The floor of an octocopter's hub carries, from its centre with the nose toward −y: eight arm hinge blocks at 22.5° + 45°n (M3 at 97 and 131 mm along the arm's line, 3 mm dowels at 124, all 15 mm to each side); two leg brackets (M3 on 32 x 30.3 mm, centred at (±114.5, 0.5), outer ends turned 3° aft), each on a 4 mm plate that takes its moment to the hinge blocks' screws; a board (M3 at ±36, ±36); gimbal posts (M3 at x ±63.5 and ±69.5, y ±73); a computer box (M3 at x −31 and 41, y −92 and −53); and M4 parachute posts, which tie the floor to the deck above so that both share their pull, at (0, −56) and (0, 87). Arm plugs at radius 62 to 84 are reached from below, a 14 mm grommet sits at (0, −78), the legs' leads come up at (±70, ±38), and leads are tied down at (±10, 110) and (−96, 96). Each arm pulls 360 N outward, a parachute post 1 kN upward; folded arms hang from radius 144, the tails of unfolded ones reach in to 142 beside the floor, and we need 40 a year.

Everything bolts to one flat plate, so this is a laser-cut disc of 2 mm aluminium 6061-T6. The sixteen dowel holes are drilled on a jig at 3.1 mm, because they set the arms' directions; the M3 screws get 3.4 mm holes.

A radius of 140 mm leaves 4 mm to the folded arms and 2 mm to the tails of unfolded ones. Under each arm's plug a 20 x 24 mm window lets a finger in, and four of them also pass the legs' leads. The eight windows leave 2π × 79 − 8 × 24 = 304 mm of plate on their circle, 38 mm an arm. In front the grommet's hole takes 14 mm of that, so the arms' pull gives 360 / (24 × 2) = 7.5 MPa there, which is still little. Four more windows, on the diagonals between the arms, save weight. An edge as the laser leaves it can cut fingers and chafe leads, and both pass the windows, so windows, grommet's hole, tie holes and rim are broken by 0.3 mm on both faces. The other holes, which screws and dowels fill, are only deburred.

The parachute is the hard case: 1 kN on one post bends the plate to an estimated 210 MPa, which a test must confirm. Pairs of 3.4 mm holes take the cable ties.

CAD program (build123d, mm):

```python
"""Lower plate."""

from build123d import *

CLEAR = {2: 2.4, 2.5: 2.9, 3: 3.4, 4: 4.5}  # ISO 273 clearance holes
PLATE = 2
EDGE = 0.3  # broken on both faces, wherever fingers, leads or ties touch the plate
ARMS = 8
AZIMUTHS = [22.5 + 360 / ARMS * k for k in range(ARMS)]
LOWER_R, LOWER_Z = 140, 371
HUB_FLOOR = LOWER_Z + PLATE
PAYLOAD_HOLE, PAYLOAD_HOLE_D = (0, -78), 14
PLUG_WINDOW = (79, 20, 24)  # under each arm's plugs: radius, length and width
BRIDLE_EYES = [(0, -56), (0, 87)]  # screws of the parachute's posts, which tie this plate to the deck above
TIE_WALL = 1
PACK_TIE = (10, 5)
PACK_TIES = [Pos(x, 110) for x in (-10, 10)]
ARMING_TIE = (6, 3)
ARMING_TIES = [Rot(0, 0, 45) * Pos(0, 135.5)]
PIVOT_R, PIVOT_UP = 159, 12.5
BLOCK_SCREWS = [(x, y) for x in (-28, -62) for y in (-15, 15)]
BLOCK_DOWELS = [(-35, -15), (-35, 15)]
DOWEL_HOLE = 3.1
GEAR_X, GEAR_DROP, TOE_X = 138.5, 14, 105  # the bracket is toed about TOE_X
LEG_TOE = 3
BRACKET_SCREWS = [(x, y) for x in (-40, -8) for y in (-15.15, 15.15)]
POWER_SCREWS = [(x, y) for x in (-36, 36) for y in (-36, 36)]
BOX_AT = (5, -72.5)
BOX_SCREWS = [(x, y) for x in (-36, 36) for y in (-19.5, 19.5)]
POST_X = 66.5
POST_Y = 73
POST_SCREWS = [(-3, 0), (3, 0)]  # two to a post, so that it can't turn
UP = (0, 0, 1)


def outline(corners):
    """A polygon through corners (x, y, radius)."""
    with BuildSketch() as sketch:
        with BuildLine():
            Polyline([c[:2] for c in corners], close=True)
        make_face()
        for x, y, r in corners:
            if r:
                fillet(sketch.vertices().sort_by_distance((x, y, 0))[0], r)
    face = sketch.sketch.face()
    return face if face.normal_at().Z > 0 else -face


def holes(points, d):
    """Round holes in the open sketch."""
    with Locations(*points):
        Circle(d / 2, mode=Mode.SUBTRACT)


def drill(points, d):
    """Round holes through the open part."""
    with Locations(*points):
        Cylinder(d / 2, 4 * PLATE, mode=Mode.SUBTRACT)


def plate(sketch, thickness=PLATE):
    with BuildPart() as part:
        extrude(sketch, thickness, dir=UP)
    return part.part


FOLDS = [Rot(0, 0, a) * Pos(PIVOT_R, 0, HUB_FLOOR + PIVOT_UP) for a in AZIMUTHS]
GEARS = [Rot(0, 0, turn) * Pos(TOE_X, 0, LOWER_Z - GEAR_DROP) * Rot(0, 0, toe) * Pos(GEAR_X - TOE_X, 0, 0) for turn, toe in ((180, -LEG_TOE), (0, LEG_TOE))]
POSTS = [(x, y) for x in (-POST_X, POST_X) for y in (-POST_Y, POST_Y)]


def plan(frames, points):
    """Where points of some frames lie, seen from above."""
    return [tuple((f * Pos(x, y, 0)).position)[:2] for f in frames for x, y in points]


with BuildSketch() as sketch:
    Circle(LOWER_R)
    holes([PAYLOAD_HOLE], PAYLOAD_HOLE_D)
    for places, (width, _) in ((PACK_TIES, PACK_TIE), (ARMING_TIES, ARMING_TIE)):
        holes(plan(places, [(s * (width + TIE_WALL) / 2, 0) for s in (-1, 1)]), CLEAR[3])
    for angle in (45, 135, 225, 315):  # lightening windows
        add(outline([(110, -15, 5), (131, -23, 5), (131, 23, 5), (110, 15, 5)]), rotation=angle, mode=Mode.SUBTRACT)
    with PolarLocations(PLUG_WINDOW[0], ARMS, AZIMUTHS[0]):
        RectangleRounded(*PLUG_WINDOW[1:], 5, mode=Mode.SUBTRACT)

with BuildPart() as part:
    add(plate(sketch.sketch))
    chamfer([edge for face in part.faces().filter_by(Axis.Z) for edge in face.edges()], EDGE)
    # Screws and dowels fill these holes, so they come after the chamfer
    drill(plan(FOLDS, BLOCK_SCREWS), CLEAR[3])
    drill(plan(FOLDS, BLOCK_DOWELS), DOWEL_HOLE)
    drill(plan(GEARS, BRACKET_SCREWS) + POWER_SCREWS + plan([Pos(*BOX_AT)], BOX_SCREWS) + plan([Pos(*p) for p in POSTS], POST_SCREWS), CLEAR[3])
    drill(BRIDLE_EYES, CLEAR[4])

result = part.part
```
